We need the upright of a gantry that carries robot arms overhead, 100 a year. Datum: centre of its lower end, z up.

It stands between a 700 mm square floor plate and a cap plate, 2,472 mm apart. The cap (520 in x, 550 in y) has six M16 bolts at x ±232, y −190, 0 and 190, their 24 mm hexagon heads underneath; leave room for a spanner.

Fixed to it:
- control box: four M6 on the −y face, x −138 and 122, z 1,115 and 1,565
- pendant hook: two M5 on the +x face, y 75 and 125, z 1,328
- cable ties: one M4 on the −y face (x −118, z 150), one on the −x face (y −160, z 1,560)

Two arms stopping together bend it with 5.4 kN m. The top may then move 0.3 mm. Indoors, dusty.

Stiffness decides this part. I take a square box section, since the bending can come from any side, in S235, which welds easily.

The cap bolts limit the width. Their heads begin 218 mm from the centre, so a 400 mm section leaves 18 mm for weld and spanner. With a 10 mm wall the second moment is about 3.8 × 10⁸ mm⁴, and the top moves 5.4 × 10⁶ × 2,472² / (2 × 210,000 × 3.8 × 10⁸) = 0.2 mm. Stress is under 3 MPa, so strength asks for nothing more.

It is sawn to 2,472 mm from stock section. Once both plates are welded on, nobody can hold a nut inside, so every fixing is tapped straight through the wall. Ten millimetres gives even the M6 screws more than one and a half diameters of thread. It is painted after welding, with its plates.

CAD program (CadQuery, mm):

```python
"""Column."""

import cadquery as cq

MOUNT_HEIGHT = 2500  # floor to the base's mounting face


def corners(w, h, u=0, v=0):
    return [(u + a * w / 2, v + b * h / 2) for a, b in ((1, -1), (1, 1), (-1, 1), (-1, -1))]


BOX_SECTION, BOX_WALL, BOX_CORNER = 400, 10, 30
PLATE = 20
CAP_PLATE = 25
SHIM_PACK = 2
BEAM_UNDER = MOUNT_HEIGHT + 2 * PLATE + SHIM_PACK
COLUMN_LENGTH = BEAM_UNDER - 2 * CAP_PLATE - PLATE
CONTROL_BOX_AT, CONTROL_BOX_SCREWS, HOOK_AT = (-8, 1360), corners(260, 450), (100, 1300)
COLUMN_FRONT = cq.Workplane("XZ", origin=(CONTROL_BOX_AT[0], -BOX_SECTION / 2, CONTROL_BOX_AT[1] - PLATE))
COLUMN_SIDE = cq.Workplane("YZ", origin=(BOX_SECTION / 2, HOOK_AT[0], HOOK_AT[1] - PLATE))
COLUMN_BACK = cq.Workplane("ZY", origin=(-BOX_SECTION / 2, -160, 1560))  # a tie here keeps the pendant's cable clear of the door
HOOK_SCREWS, COLUMN_TIE = [(-25, 48), (25, 48)], (-110, -1190)


def holes(face, points, d):
    """The metal that tapped holes through a wall take away."""
    return face.pushPoints(points).circle(d / 2).extrude(-(BOX_WALL + 1))


bore = (
    cq.Workplane("XY")
    .rect(BOX_SECTION - 2 * BOX_WALL, BOX_SECTION - 2 * BOX_WALL)
    .extrude(COLUMN_LENGTH)
    .edges("|Z")
    .fillet(BOX_CORNER - BOX_WALL)
)

girder = (
    cq.Workplane("XY")
    .rect(BOX_SECTION, BOX_SECTION)
    .extrude(COLUMN_LENGTH)
    .edges("|Z")
    .fillet(BOX_CORNER)
    .cut(bore)
    .cut(holes(COLUMN_FRONT, CONTROL_BOX_SCREWS, 6))  # control box screws
    .cut(holes(COLUMN_FRONT, [COLUMN_TIE], 4))  # tie mount
    .cut(holes(COLUMN_BACK, [(0, 0)], 4))  # tie mount
    .cut(holes(COLUMN_SIDE, HOOK_SCREWS, 5))  # pendant hook screws
)

result = girder
```
